Design the gear that turns a litter drum and also forms its rear journal.

Datum: the drum's axis and the gear's rear face; rearward is positive.
- Pinion: 18 teeth, module 2, 20°, 8 wide, its axis 126 from the drum's. Ratio 6 to 1. Its rear face is at the datum, and its teeth are pointed at their front ends.
- Torque: 15 N m driven, 17 N m held at rest.
- The drum's rear wall has five dogs, 8 across and 72° apart: four at radius 54 and one at 62. They end 3 in front of the datum, and each takes a 3.5 mm screw.
- Bush: bore 30.1, length 20, front face at +5. Radial load 135 N; the flange, 42 across, takes some thrust.
- The owner pulls drum and gear out along the axis and pushes them back unseen, up to 13 off centre. Teeth must find their mesh.
- Two magnets 10 × 3 at the rear face: radius 90 for home, radius 68 for a position 230° on. The home magnet is in line with the odd dog; the other is 230° clockwise from it, seen from the front.
- Air must pass through to a filter behind. 50,000 a year.

The ratio gives 108 teeth on a pitch diameter of 216 mm. At 17 N m a tooth carries 17 / 0.108 = 157 N. Pointing the tooth ends leaves about 5.6 mm of shared flank, so the root sees roughly 35 MPa. Glass-filled nylon bears that, and moulding makes gear and journal in one piece, true to each other.

The points at the rear ends of the teeth turn the gear into mesh as it is pushed home. The journal, 30 mm across and 26 mm long, goes on into a cone 24 mm long with a 6 mm tip. That tip enters the bush from about 12 mm aside, and the bush's chamfer gives the rest. The journal is hollow with 3 mm walls, so it cools evenly; only the last 6 mm of the cone are solid, and a sink mark there does no harm. A ring round its root runs on the bush's flange.

Sockets 4 mm deep take the dogs, so the screws only hold the gear on. The odd radius allows one position only. Between five ribbed spokes the 3 mm web is open for air, but for one round magnet seat; the other lies on a spoke.

The part in FreeCAD (millimetres):

```python
"""Drum gear. z runs along the drum's axis toward the front; the brief's datum, the gear's rear face, is at z = -226."""

import FreeCAD as App
import Part
from FreeCAD import Vector
from math import acos, cos, pi, radians, sin, sqrt, tan

WALL = 3
DRAFT = 1
FINE_DRAFT = 0.6
SMALL, LARGE, TINY, STOUT = 2.9, 3.5, 2.2, 5  # thread-forming screws
CLEAR = {TINY: 2.5, SMALL: 3.2, LARGE: 3.9, STOUT: 5.3, 3: 3.4}
MAGNET_D, MAGNET_T = 10, 3
DUMP = 230
MODULE = 2
GEAR_TEETH = 108
GEAR_S = -226
GEAR_W = 8
BACKLASH = 0.5
SPOKES = 5
GEAR_HUB_R, JOURNAL_D, JOURNAL_L, NOSE_L, NOSE_D, HALL_R = 44, 30, 26, 24, 6, (90, 68)
DOG_R, DOG_D, DOG_SOCKET = (62, 54, 54, 54, 54), 8, 4  # one dog stands further out, so that the gear fits only one way
FRAME_S = -231
ORIGIN, X_AXIS, Z_AXIS = Vector(0, 0, 0), Vector(1, 0, 0), Vector(0, 0, 1)


def slope(angle):
    return tan(radians(angle))


def polar(r, angle):
    return Vector(r * cos(radians(angle)), r * sin(radians(angle)), 0)


GEAR_DOGS = [polar(r, 360 / SPOKES * k) for k, r in enumerate(DOG_R)]
DRUM_MAGNETS = [polar(r, -angle) for r, angle in zip(HALL_R, (0, DUMP))]


def block(width, length, z0, z1, draft=DRAFT):
    """A block that starts on its rectangle at z0 and narrows toward z1."""
    x, y, inset = width / 2, length / 2, (z1 - z0) * slope(draft)
    # makeWedge narrows along y, so the wedge is stood up afterwards
    wedge = Part.makeWedge(-x, z0, -y, -y + inset, -x + inset, x, z1, y, y - inset, x - inset)
    return wedge.rotated(ORIGIN, X_AXIS, 90)


def cone(d, z0, z1, draft=DRAFT):
    """A round body that is d across at z0 and narrows toward z1; a negative draft widens it."""
    return turned([(0, z0), (d / 2, z0), (d / 2 - abs(z1 - z0) * slope(draft), z1), (0, z1)])


def turned(profile):
    """A body of revolution about z, from its (r, z) corners."""
    points = [Vector(r, 0, z) for r, z in profile]
    return Part.Face(Part.makePolygon(points + points[:1])).revolve(ORIGIN, Z_AXIS, 360)


def teeth(count, first):
    """The outline of an involute spur gear, 20 degrees, with a tooth at the angle first."""
    pitch = MODULE * count / 2
    base, tip, root = pitch * cos(radians(20)), pitch + MODULE, pitch - 1.25 * MODULE

    def involute(r):
        return sqrt((r / base) ** 2 - 1) - acos(base / r)

    def at(r, side, k):
        half = (pi * MODULE - BACKLASH) / 4 / pitch + involute(pitch) - involute(r)
        angle = radians(first) + 2 * pi * k / count + side * half
        return Vector(r * cos(angle), r * sin(angle), GEAR_S)

    middle = (root + tip) / 2
    edges = []
    for k in range(count):
        edges += [
            Part.Arc(at(root, -1, k), at(middle, -1, k), at(tip, -1, k)).toShape(),
            Part.LineSegment(at(tip, -1, k), at(tip, 1, k)).toShape(),
            Part.Arc(at(tip, 1, k), at(middle, 1, k), at(root, 1, k)).toShape(),
            Part.LineSegment(at(root, 1, k), at(root, -1, (k + 1) % count)).toShape(),
        ]
    return Part.Face(Part.Wire(edges))


def tooth_lead(count, first):
    """The wedges that point the ends of a gear's teeth, so that they find their mesh; first is the angle of a tooth."""
    pitch = MODULE * count / 2
    sections = []
    for r in (pitch - 1.25 * MODULE + 0.1, pitch + MODULE + 0.2):
        half = pi * r / count - 0.25
        a, b, c = Vector(r, -half, GEAR_S), Vector(r, half, GEAR_S), Vector(r, 0, GEAR_S + half)
        sections.append(Part.makePolygon([a, b, c, a]))
    wedge = Part.makeLoft(sections, True, True)
    return [wedge.rotated(ORIGIN, Z_AXIS, first + 360 / count * (k + 0.5)) for k in range(count)]


def journal(inset):
    """The journal, its skin moved in by inset. Until the journal is in its bush, the drum hangs 5 mm low at the nose, which finds the bush from 13 mm aside."""
    r, end = JOURNAL_D / 2 - 0.08 - inset, GEAR_S - JOURNAL_L
    tip = end - NOSE_L + 2 * inset
    return turned([(0, GEAR_S + inset), (r, GEAR_S + inset), (r - 0.28, end + inset / 4), (NOSE_D / 2 - inset / 8, tip), (0, tip)])


web, rim = GEAR_S + WALL, MODULE * GEAR_TEETH / 2 - 5
gear = teeth(GEAR_TEETH, 180 / GEAR_TEETH).extrude(Vector(0, 0, GEAR_W))
gear = gear.cut(tooth_lead(GEAR_TEETH, 180 / GEAR_TEETH))
gear = gear.cut(cone(2 * rim, web, GEAR_S + GEAR_W, -2))

# windows: they pass air to the filter
rear = Vector(0, 0, GEAR_S)
spoke = Part.makeBox(rim, 24, WALL, Vector(0, -12, GEAR_S))
spokes = [spoke.rotated(ORIGIN, Z_AXIS, 360 / SPOKES * k) for k in range(SPOKES)]
ring = Part.makeCylinder(rim - 5, WALL, rear).cut([Part.makeCylinder(GEAR_HUB_R, WALL, rear)] + spokes)
windows = [w.makeFillet(6, [e for e in w.Edges if e.BoundBox.ZLength > WALL / 2]) for w in ring.Solids]
pads = [Part.makeCylinder(MAGNET_D / 2 + 3, WALL, at + rear) for at in DRUM_MAGNETS]
gear = gear.cut(Part.makeCompound(windows).cut(pads))

rib = block(rim - 33, 1.8, web, GEAR_S + GEAR_W - 0.5)
ribs = [rib.translated(Vector(rim / 2 + 18, y, 0)).rotated(ORIGIN, Z_AXIS, 360 / SPOKES * k) for k in range(SPOKES) for y in (-10, 10)]
gear = gear.multiFuse(ribs)

r = JOURNAL_D / 2 - 0.08
thrust_ring = turned([(r + 1.2, GEAR_S), (r + 3.6, GEAR_S), (r + 3.5, FRAME_S), (r + 1.3, FRAME_S)])
gear = gear.multiFuse([journal(0), thrust_ring]).cut(journal(WALL))

# the drum's dogs stand in these sockets, and carry the torque
gear = gear.multiFuse([cone(DOG_D + 4.6, web, web + DOG_SOCKET).translated(at) for at in GEAR_DOGS])
socket = cone(DOG_D + 0.3, web, web + DOG_SOCKET, -FINE_DRAFT)
screw_hole = cone(CLEAR[LARGE], GEAR_S, web, 0)
gear = gear.cut([tool.translated(at) for at in GEAR_DOGS for tool in (socket, screw_hole)])

gear = gear.multiFuse([cone(MAGNET_D + 4, web, GEAR_S + MAGNET_T + 2).translated(at) for at in DRUM_MAGNETS])
gear = gear.cut([cone(MAGNET_D + 0.2, GEAR_S, GEAR_S + MAGNET_T, 0).translated(at) for at in DRUM_MAGNETS])

result = gear.removeSplitter()
Part.show(result)
```
